In a servo, a gear pin with a 1.996 mm foot stands on a motor's flat steel face, inside a plastic plate 1.3 mm thick that covers that face. The plate has a boss 6.2 mm across round the pin's axis. A part is wanted that steadies the pin's foot in the plate against 55 N sideways at stall, yet lets a repairer draw the pin out by hand. It also carries the lowest gear on the pin, whose underside runs 1.5 mm above the motor's face with 0.05 mm of end play and must not touch the plate. The gear turns at up to 740 rpm, greased. The servo is built 20,000 times a year.

With only 1.3 mm of plate, the pin alone would press on the plastic with 55 / (2.0 x 1.3) = 21 MPa. A brass ring 3.4 mm across brings that down to 12 and still leaves 1.4 mm of boss round it.

It needs no flange, because the motor's face is already a stop. The ring is pressed in until it stands there, and its own length of 1.45 mm then sets the running face for the gear: 0.15 mm above the plate and 0.05 under the gear.

The bore is reamed to 2.00 mm, which leaves the pin's foot 0.004 mm of play. That is close enough to hold the gear's centre and free enough for the fingers. The outside is 0.016 mm over its seat, a light press that does not strain the thin plate much. Both ends are chamfered by 0.1 mm. It is turned from C360 bar.

CAD program (OpenSCAD, mm):

```openscad
// Rear bush.

$fn = 96;

REAR_THRUST_Z = 16.75;
PIN_HOLE_D = 2.0;
EDGE = 0.1;  // chamfer of turned edges
REAR_BUSH_D = 3.4;
REAR_BUSH_PRESS = 0.016;
MOTOR_FACE_Z = 15.3;

function disc_profile(d, height) =
    [[d / 2 - EDGE, 0], [d / 2, EDGE], [d / 2, height - EDGE], [d / 2 - EDGE, height]];

// A through bore with both mouths broken, [radius, z] from the top down.
function bore_profile(d, height) =
    [[d / 2 + EDGE, height], [d / 2, height - EDGE], [d / 2, EDGE], [d / 2 + EDGE, 0]];

function rear_bush_profile() =
    disc_profile(REAR_BUSH_D + REAR_BUSH_PRESS, REAR_THRUST_Z - MOTOR_FACE_Z);

module bush() {
    rotate_extrude()
        polygon(concat(rear_bush_profile(), bore_profile(PIN_HOLE_D, REAR_THRUST_Z - MOTOR_FACE_Z)));
}

bush();
```
